The forearm's roll motor sticks out behind the elbow casting and needs a cover.

Datum is the elbow hinge: x forward along the forearm, y up, z along the hinge. The elbow is a drum of 50 mm radius round the hinge. On it stands a hump whose rear face is at x = −3: an arch 58 mm wide, its crown's centre at y = 45. The motor leaves that face with its axis at y = 41.5. It is 40 mm square as far as x = −23.5, then round, 38 mm, and ends at x = −47.5. To tighten its belt it slides up or down by up to 1 mm. Its lower half lies in an opening in the drum, 43 mm wide and from y = 7 up, which the cover must close too.

An 8 mm foam band goes between hump and cover and wants squeezing to between 5 and 6 mm. The drum has two M3 threads in its back, at y = −4, z = ±12.

The elbow swings inside a fork, so stay within 90 mm of the hinge. Steam and splashes, no load. 60 a year.

I continue the hump's arch backwards and let it shrink onto the motor. Its section changes all along, so it is printed in ABS V0, filled and painted; 60 a year don't carry a mould.

The front edge repeats the 58 mm arch at x = −8.4, which leaves 5.4 mm for the foam. The crown then falls from y = 74 to about 64 at the back, and the width shrinks to 46 mm. The wall is 2.5 mm, and over 1 mm stays free round the motor's end at the middle of its slide. With the motor fully up, about 0.3 mm is left above it: 20.3 mm radius inside, less 19 and 1. The back is at x = −52.2, 2 mm behind the motor inside. Its upper corner is the furthest point, 83 mm from the hinge before rounding.

The underside is cut to the drum's 50 mm radius, so the cover sits on it like a saddle. The back wall runs down behind the drum, past the foot of its opening, and takes the two screws. At the sides the cover laps the opening's edges by at least about 1 mm. The screws pull straight forward, which also squeezes the foam.

CAD program (CadQuery, mm):

```python
"""Elbow cover."""

import cadquery as cq

WALL = 2.5
CLEAR = {2.5: 2.9, 3: 3.4, 4: 4.5, 5: 5.5, 6: 6.6, 8: 9}
DRUM_R = 50
HUMP_Y = 45
HUMP_R = 29
HUMP_BACK = -3
HUMP_END = -52.2
HUMP_GAP = 5.4
HUMP_SCREWS = [(-4, -12), (-4, 12)]


def hump_tail(wall):
    """The cover's body: it falls from the hump to the servo's encoder. Rows: x, height of the crown's centre, its radius."""
    rows = [(HUMP_BACK - HUMP_GAP, HUMP_Y, HUMP_R), (-23, 42.5, HUMP_R), (-38, 41.5, 24.5), (HUMP_END + wall, 41.5, 22.8)]
    foot = -10 + 5.6 * wall
    sections = [
        cq.Workplane("YZ", origin=(x, 0, 0))
        .moveTo(foot, wall - r)
        .lineTo(y, wall - r)
        .threePointArc((y + r - wall, 0), (y, r - wall))
        .lineTo(foot, r - wall)
        .close()
        .val()
        for x, y, r in rows
    ]
    return cq.Workplane(obj=cq.Solid.makeLoft(sections))


drum = cq.Workplane("XY").circle(DRUM_R).extrude(40, both=True)
screws = (
    cq.Workplane("YZ", origin=(HUMP_END, 0, 0))
    .pushPoints(HUMP_SCREWS)
    .circle(CLEAR[3] / 2)
    .extrude(-40 - HUMP_END)
)

result = (
    hump_tail(0)
    .faces("<X")
    .edges()
    .fillet(2.4)
    .cut(hump_tail(WALL))
    .cut(drum)
    .cut(screws)
)
```
